- Function: one of two cheeks that join a push rod to the crank of a mowing deck, one on each side of the rod.
- Datum: the centre of the rod's front end, x forward, z up.
- Rod: round steel, 28 mm in diameter, running back from the datum. The part is fixed to its flank for good.
- Crank pin: 10 mm, at x = 17, z = 19, with a 40 mm shoulder that spans both cheeks. The crank swings between them and needs the full 28 mm.
- Load: the actuator gives 6 kN, so 3 kN for each cheek, along the rod, both ways.
- Works in the open, in wet grass, just above the deck.
- 600 needed each year.

A flat plate can run straight from the rod's flank to the pin, so I laser-cut it from S235 and weld it on; it is then coated with the rod.

- **Thickness:** 6 mm. Two plates and the 28 mm gap fill the pin's 40 mm shoulder exactly. The hole's wall sees 3000 / (10 × 6) = 50 MPa.
- **Eye:** the 10.3 mm hole has about 15 mm from its centre to each edge near it, which leaves nearly 10 mm of metal all round.
- **Tail:** the plate reaches 41 mm back along the rod and touches it on a line of about 40 mm, with room for a weld above and below. It tapers to the rear.
- **Offset:** the pin lies above the rod's axis, so the plate is bent in its own plane. At the rod's end it is 40 mm high, and the force passes 8 mm from its middle: 3000 × 8 / 1600 + 3000 / 240 = 28 MPa.
- **Corners:** rounded 4 mm.

The model, in FreeCAD:

```python
"""Fork plate, drawn flat: y here is the brief's z. The datum, the centre of the rod's front end, lies at x = 731, y = 284."""

import FreeCAD as App
import Part
from FreeCAD import Vector

FORK_PLATE, FORK_PIN, FORK_PLATE_T = [(684, 277), (735, 275), (763, 294), (763, 312), (750, 319), (722, 313)], (748, 303), 6

corners = [Vector(x, y, 0) for x, y in FORK_PLATE]
plate = Part.Face(Part.makePolygon(corners + corners[:1])).extrude(Vector(0, 0, FORK_PLATE_T))

# all corners rounded alike
upright = [e for e in plate.Edges if e.BoundBox.ZLength > FORK_PLATE_T / 2]
plate = plate.makeFillet(4, upright)

plate = plate.cut(Part.makeCylinder(10.3 / 2, FORK_PLATE_T + 2, Vector(*FORK_PIN, -1)))

result = plate
Part.show(result)
```
